- This plate closes the top of a quadcopter's hub and is the deck for its electronics.
- Datum: plate centre; four arms lie on the diagonals under it.
- Each arm has four M2.5 threads: at radius 55 mm, 11 mm either side of the diagonal, and at radius 36 mm, 8 mm either side.
- Flight controller, 33 x 46 mm, on top at x 0, y 5. A power module, 27.5 x 39.5 mm, hangs under the centre. One cable tie holds both and passes through the deck at x ±18.
- Video regulator, 18 x 38 mm, on top at x 42.5, tied round the deck's edge at y ±7. Its supply leads come up from below near x 25.
- Radio receiver also on top, on a tape strip 11 x 30 mm centred at x -41.5.
- Each arm pulls or pushes in the deck's plane with about 40 N at full thrust.
- Quantity: 10,000 a year.

In-plane forces of 40 N are small, so the deck is mainly a drilled pattern that must line up with sixteen threads. I use 1.6 mm FR4 without a circuit, drilled and routed on a circuit board line. It insulates the units that lie on it and needs no forming tool.

The outline has a flat about 25 mm long across each arm at radius 61 mm, which leaves material outside the outer screws. Between arms the sides curve in to 47.5 mm from the centre. The regulator overhangs that edge by up to 4 mm, and its ties go round it.

Two windows, 17 x 26 mm, run from x 18 to x 35 on each side. Their inner edges locate the controller's tie, and the regulator's leads rise through one of them. Outside each window a bar 12.5 mm wide remains. One takes the regulator's ties, the other the receiver's 11 mm tape.

Holes are 2.7 mm for M2.5. Four slots open the remaining area fore and aft.

CAD program (CadQuery, mm):

```python
"""Upper plate."""

import math
import cadquery as cq

ARM_ANGLES = (225, 315, 45, 135)  # the diagonals
PLATE_T = 1.6
POST_X, POST_Y = 55, 11  # frame screws, along and across an arm
TONGUE_X, TONGUE_Y = 36, 8
FRAME_HOLE = 2.7
FRAME_POSTS = [(POST_X, s * POST_Y) for s in (1, -1)]
FRAME_TONGUE = [(TONGUE_X, s * TONGUE_Y) for s in (1, -1)]
UPPER_R, UPPER_FLAT, UPPER_WAIST = 61, 16, 47.5
UPPER_WINDOW = (26.5, 17, 26)
UPPER_SLOTS, UPPER_SLOT_L = ((23, 9), (38.5, 6.5)), 28


def turned(points, angle):
    a = math.radians(angle)
    return [(x * math.cos(a) - y * math.sin(a), x * math.sin(a) + y * math.cos(a)) for x, y in points]


def at_each_arm(points):
    return [p for angle in ARM_ANGLES for p in turned(points, angle)]


UPPER_HOLES = at_each_arm(FRAME_POSTS + FRAME_TONGUE)

outline = cq.Workplane("XY").moveTo(*turned([(UPPER_R, -UPPER_FLAT)], ARM_ANGLES[0])[0])
for angle in ARM_ANGLES:
    (end,) = turned([(UPPER_R, UPPER_FLAT)], angle)
    (waist,) = turned([(UPPER_WAIST, 0)], angle + 45)
    (start,) = turned([(UPPER_R, -UPPER_FLAT)], angle + 90)
    outline = outline.lineTo(*end).threePointArc(waist, start)
plate = outline.close().extrude(PLATE_T).edges("|Z").fillet(5)

windows = (
    cq.Workplane("XY")
    .rarray(2 * UPPER_WINDOW[0], 1, 2, 1)
    .rect(*UPPER_WINDOW[1:])
    .extrude(PLATE_T)
    .edges("|Z")
    .fillet(4)
)
plate = plate.cut(windows)

for place, width in UPPER_SLOTS:
    plate = plate.rarray(1, 2 * place, 1, 2).slot2D(UPPER_SLOT_L, width).cutThruAll()

plate = plate.pushPoints(UPPER_HOLES).circle(FRAME_HOLE / 2).cutThruAll()

result = plate
```
